Please design the bracket that carries the pivot of a breaker's operating lever. Datum is the pivot axis; dimensions run rearward, then up, in mm.

It bolts to the outer face of a steel pan's side flange, which spans 37 to 52 rearward and -50 to 79 up. The flange has M4 nuts at (45, 5) and (45, 72) and a 5 mm dowel hole at (45, -37). The lever turns against the bracket's inner face, in line with the flange's outer face, on a rivet whose 10 mm tail is staked in the bracket. The lever's boss has a 15 mm radius.

Keep clear of a rod end that swings below the pivot, at radii of 31 to 45, up to 10 rearward. Nuts stand 52.8 behind the pivot.

If a contact welds, a hand on the handle puts about 900 N through the pivot and twists the bracket with 36 N·m about the rearward axis. Weight counts. One per unit, 3,000 a year.

The lever and the flange share one plane, so a flat plate does the job. The twist asks for thickness rather than strength: I take 10 mm of 5052-H32 aluminium, a third of steel's mass. It is laser-cut without a tool, then drilled in a jig, with the 10 mm pivot hole reamed.

The arm is 30 mm high, the width of the lever's boss. In that 30 x 10 section the twist gives 36,000 / (0.267 x 30 x 100) = 45 MPa of shear, under half of yield.

The foot is 12 mm wide at its ends, to stay on the flange and off the nuts behind, and 121 mm long. Length is what keeps the screws' load low. If the bracket pries about the foot's top end, the lower screw is 73 mm away and takes about 490 N. A short foot round one screw would multiply that. The dowel takes the thrust along the flange. Below the arm, the foot's front edge slopes from 35 to 39 mm back and leaves the rod end free.

CAD program (OpenSCAD, mm):

```openscad
// Bail bracket. About the bail's pivot. Its long foot spreads the bail's twist along the pan's side

$fn = 96;

TAIL = 5;
CLEAR = 4.5;                                    // holes for M4 screws
PAN_FRONT = 245;
BARRIER = 0.8;
YOKE_AT = [78, 36];
BAIL_AT = [PAN_FRONT - BARRIER - YOKE_AT[1], YOKE_AT[0]];
BAIL_BRACKET_T = 10;
BAIL_TAIL = 10;
BAIL_BOSS = 15;
BAIL_SCREWS = [[253.2, 83], [253.2, 150]];
BAIL_EDGE = 7;                                  // from a screw's axis to the flange's edge; the foot ends 1 short of that
BAIL_DOWEL = [253.2, 41];                       // takes the rod's thrust

dowel = BAIL_DOWEL - BAIL_AT;
screws = [for (c = BAIL_SCREWS) c - BAIL_AT];
y = dowel[0];
low = dowel[1];
r = BAIL_BOSS;
edge = BAIL_EDGE - 1;
top = screws[1][1];
foot_r = 5;     // the foot's outer corners
neck_r = 10;    // the inner corners where the arm meets the foot

module outline() {
    offset(r = foot_r) offset(delta = -foot_r)
        offset(r = -neck_r) offset(delta = neck_r)
            union() {
                circle(r);
                polygon([
                    [0, r], [0, -r], [y - 11, -r],
                    [y - edge, low - edge], [y + edge, low - edge],
                    [y + edge, top + edge], [y - edge, top + edge],
                    [y - 11, r]
                ]);
            }
}

// Drawn in (y, z), extruded along x
rotate([90, 0, 90])
    linear_extrude(BAIL_BRACKET_T)
        difference() {
            outline();
            circle(d = BAIL_TAIL);
            for (c = screws)
                translate(c) circle(d = CLEAR);
            translate(dowel) circle(d = TAIL);
        }
```
